The drive of a dumpling machine sits in a base frame between a bed and a deck. This part closes the frame's rear face and keeps hands and splashes out. Heights are from the floor; widths are from the frame's left edge, seen in plan.

- The frame's rear face is flat and 547 mm wide.
- M6 threads in it lie at 25 and 522 mm, at heights of 390 and 641 mm.
- The bed's edge, from 380 to 400 mm high, must be hidden.
- The deck's rim hangs down to 657 mm, just outside the frame.
- On the left, a 1.5 mm side sheet lies outside the frame; its raw edge must be covered.
- On the right, the inner face of a removable panel stands at 547 mm and runs past this part.
- No load but a knock; wiped daily. Forty a year.

Nothing here needs a fold. The frame backs the sheet at both ends, so a flat piece of 1.5 mm stainless 304 will do, laser-cut complete with its holes. It needs no paint in a wet room.

It is 547.5 mm wide. On the left it runs 1.5 mm past the frame and covers the side sheet's edge. On the right it stops 1 mm short of the removable panel, which can then come off alone. The top edge is at 656 mm, 1 mm below the deck's rim, so the sheet goes straight on from behind. The lower edge is at 372 mm, 8 mm below the bed. Four 6.6 mm holes suit the M6 threads and leave play for a welded frame. The corners are rounded by 1 mm.

The part in FreeCAD (millimetres):

```python
"""Rear skirt, drawn where it stands in the machine: the frame's left edge lies at x = 24, its rear face at y = 866, and the floor at z = 0."""

import FreeCAD as App
import Part
from FreeCAD import Vector

BACK = Vector(0, 1, 0)
SKIN = 1.5  # covers and skirts
CLEARANCE = {3: 3.4, 4: 4.5, 5: 5.5, 6: 6.6, 8: 9, 10: 11, 12: 13.5, 16: 17.5}  # ISO 273, medium

BED, BED_T = 400, 20
SKIRT_LOW, SKIRT_TOP = 372, 676
BASE_RIGHT = 571
BASE_BACK = 866
WING_LEFT = 24  # the frame's left edge
POST = 50
SKIRT_ROW = 641
BED_ROW = BED - BED_T / 2
REAR_SKIRT = [Vector(x, BASE_BACK + SKIN, z) for x in (WING_LEFT + POST / 2, BASE_RIGHT - POST / 2) for z in (SKIRT_ROW, BED_ROW)]

left, right = WING_LEFT - SKIN, BASE_RIGHT - 1
skirt = Part.makeBox(right - left, SKIN, SKIRT_TOP - 20 - SKIRT_LOW, Vector(left, BASE_BACK, SKIRT_LOW))
corners = [e for e in skirt.Edges if abs(e.Length - SKIN) < 1e-6]
skirt = skirt.makeFillet(1, corners)
skirt = skirt.cut([Part.makeCylinder(CLEARANCE[6] / 2, 12, point, -BACK) for point in REAR_SKIRT])

result = skirt
Part.show(result)
```
